- One shaft for a 2 hp motor and the pump it drives: 8.1 N m at 1,750 rpm, peak 24 N m.
- Ahead of the motor's face (NEMA JM): shoulder at 16 mm, 25.4 mm sleeve seat to 73 mm, 22.2 mm impeller seat to 108 mm. Key 4.76 mm square in a seat 42 mm long; 3/8-16 screw in the end. Rubber rings grip a 29.36 mm neck at 0 to 12 mm.
- Behind the face: 6206 bearing (30 mm bore) at 14 to 30 mm; rotor core (34 mm bore) at 82 to 182 mm; 6203 bearing (17 mm) at 233 to 245 mm; rubber ring on 16.5 mm at 260 mm; fan (15 mm bore, flat 6.5 mm from the axis) at 264.5 to 278.5 mm.
- Water pushes the shaft toward the fan with 950 N; the 6206 takes this.
- Dry, indoors.
- 3,000 a year.

Rotor, bearings, impeller and fan slide on from one end or the other. So its diameters fall both ways from a 37 mm collar between the rotor and the front bearing. Rotor, rear bearing and fan come on from the fan's end, front bearing, sleeve and impeller from the pump's.

It is 390.5 mm long, turned from C45. Sleeve and water-tight joints keep it dry, so it need not be stainless.

Five seats are ground between centres, so that bearings, rotor and impeller share one axis. Reliefs 2 mm wide at their shoulders let the wheel run out. The rotor's seat is 0.05 mm over the core's bore, for the shrink fit.

The 950 N passes to the bearing through a circlip. Its groove is 28.6 mm in diameter in a 30 mm seat, which leaves 64 mm² of shoulder and 15 MPa.

Torsion is worst at the keyseat. At the relief the largest circle that fits beside it is 19.3 mm, and 24,000 N mm / 1,410 mm³ gives 17 MPa.

A flat on the tail drives the fan, and a groove behind it takes the clip.

The part in OpenSCAD (millimetres):

```openscad
// Shaft. Motor and pump shaft in one. Its origin is the impeller end.

$fn = 192;
eps = 0.01;

UNC_D = 9.525;
END_TAP = [UNC_D, 23.5, 7.95, 28.5];
SHAFT_NECK_D = 29.36;  // EL
SLEEVE_SEAT_D = 25.4;  // EM
IMPELLER_SEAT_D = 22.225;  // U
SHOULDER_X = -92;
STEP_X = -35;
SHAFT_END_X = 0;
SHAFT_TAIL_X = -390.5;
KEY_SIDE = 4.76;
KEYSEAT_R = 8.47;
KEYSEAT_LENGTH = 42;
END_CENTRE = 11;
TAIL_CENTRE = 5;
TAIL_NECK_D = 16.5;
REAR_SHOULDER_D = 22;
ROTOR_LEAD_D = 31;
ROTOR_LEAD_X = -320;
COLLAR_D = 37;
CIRCLIP_GROOVE = 28.6;  // DIN 471
CIRCLIP_WIDE = 1.6;
FAN_CLIP_GROOVE = 12;  // DIN 6799
FAN_CLIP_WIDE = 1.35;
RELIEF_WIDE = 2;
RELIEF_DEEP = 0.25;
SLIP = 0.04;
TIGHT = 0.05;
FRONT_BEARING = [30, 62, 16, 9];  // 6206: bore, outside, width, balls
FRONT_BEARING_X = -138;
REAR_BEARING = [17, 40, 12, 8];  // 6203
REAR_BEARING_X = -353;
CORE_X = -290;
CORE_LENGTH = 100;
ROTOR_BORE = 34;
FAN_X = -372.5;
FAN_LENGTH = 14;
FAN_BORE = 15;
FAN_FLAT = 6.5;
FAN_PLAY = 0.1;

CIRCLIP_X = FRONT_BEARING_X + FRONT_BEARING[2];
FAN_CLIP_X = FAN_X - FAN_LENGTH - FAN_PLAY - FAN_CLIP_WIDE;

// Ground seats: diameter, shoulder, end
REAR_SEAT = [REAR_BEARING[0] + 0.012, REAR_BEARING_X + REAR_BEARING[2], REAR_BEARING_X - 1];
ROTOR_SEAT = [ROTOR_BORE + TIGHT, CORE_X + CORE_LENGTH, CORE_X - 1];
FRONT_SEAT = [FRONT_BEARING[0] + 0.015, FRONT_BEARING_X, CIRCLIP_X + 5];
SLEEVE_SEAT = [SLEEVE_SEAT_D - SLIP, SHOULDER_X, STEP_X];
IMPELLER_SEAT = [IMPELLER_SEAT_D - SLIP / 2, STEP_X, SHAFT_END_X];
GROUND_SEATS = [REAR_SEAT, ROTOR_SEAT, FRONT_SEAT, SLEEVE_SEAT, IMPELLER_SEAT];

// Diameter, where it starts, chamfer on the rim there
SHAFT_STEPS = [
    [FAN_BORE - SLIP, SHAFT_TAIL_X, 0.7],
    [TAIL_NECK_D, FAN_X, 0],
    [REAR_SEAT[0], REAR_SEAT[2], 0],
    [REAR_SHOULDER_D, REAR_SEAT[1], 0.3],
    [ROTOR_LEAD_D, ROTOR_LEAD_X, 0.7],
    [ROTOR_SEAT[0], ROTOR_SEAT[2], 0.7],
    [COLLAR_D, ROTOR_SEAT[1], 0.3],
    [FRONT_SEAT[0], FRONT_SEAT[1], 0.3],
    [SHAFT_NECK_D, FRONT_SEAT[2], 0],
    [SLEEVE_SEAT[0], SLEEVE_SEAT[1], 0.3],
    [IMPELLER_SEAT[0], IMPELLER_SEAT[1], 0.7],
    [0, SHAFT_END_X, 0.7]
];

// Diameter, start, width
SHAFT_GROOVES = [
    [FAN_CLIP_GROOVE, FAN_CLIP_X, FAN_CLIP_WIDE],
    [CIRCLIP_GROOVE, CIRCLIP_X, CIRCLIP_WIDE],
    for (seat = GROUND_SEATS)
        [seat[0] - 2 * RELIEF_DEEP, seat[1] - (seat[2] < seat[1] ? RELIEF_WIDE : 0), RELIEF_WIDE]
];

// The corners (r, z) where one diameter gives way to the next
function step_corners(before, after, z, bevel) =
    let (lead_in = abs(after - before) < 1 ? 1.5 : 0)  // onto the bearings' seats
    before < after
        ? [[before / 2, z - lead_in],
           [after / 2 - bevel, z],
           if (bevel > 0) [after / 2, z + bevel]]
        : [if (bevel > 0) [before / 2, z - bevel],
           [before / 2 - bevel, z],
           [after / 2, z + lead_in]];

module stepped_profile() {
    polygon([
        for (i = [0 : len(SHAFT_STEPS) - 1])
            let (step = SHAFT_STEPS[i], before = i == 0 ? 0 : SHAFT_STEPS[i - 1][0])
            each step_corners(before, step[0], step[1], step[2])
    ]);
}

// Half section of a tapped hole, from z = 0 downward, ending in the point of a 140 degree drill.
module tapped_hole_profile(d, depth, drill, drill_depth) {
    tip = -drill_depth - 0.182 * drill;
    polygon([
        [-eps, eps], [d / 2, eps], [d / 2, -depth], [drill / 2, -depth],
        [drill / 2, -drill_depth], [0, tip], [-eps, tip]
    ]);
}

// Half section of a 60 degree centre; way is the direction into the shaft.
module centre_profile(mouth, z, way) {
    tip = z + way * mouth * cos(30);
    polygon([
        [-eps, z - way * eps], [mouth / 2, z - way * eps], [mouth / 2, z],
        [0, tip], [-eps, tip]
    ]);
}

module turned_shaft() {
    rotate_extrude()
        difference() {
            stepped_profile();
            for (groove = SHAFT_GROOVES)
                translate([groove[0] / 2, groove[1]])
                    square([2.5, groove[2]]);
            tapped_hole_profile(END_TAP[0], END_TAP[1], END_TAP[2], END_TAP[3]);
            centre_profile(END_CENTRE, SHAFT_END_X, -1);
            centre_profile(TAIL_CENTRE, SHAFT_TAIL_X, 1);
        }
}

module keyseat() {
    translate([KEYSEAT_R, 0, SHAFT_END_X])
        rotate([0, 90, 0])
            linear_extrude(KEY_SIDE)
                hull()
                    for (x = [-KEYSEAT_LENGTH, KEYSEAT_LENGTH])
                        translate([x, 0])
                            circle(d = KEY_SIDE);
}

difference() {
    turned_shaft();
    keyseat();
    // flat that drives the fan
    translate([FAN_FLAT - SLIP / 2, -FAN_BORE / 2, FAN_X])
        mirror([0, 0, 1])
            cube([5, FAN_BORE, FAN_X - SHAFT_TAIL_X + eps]);
}
```
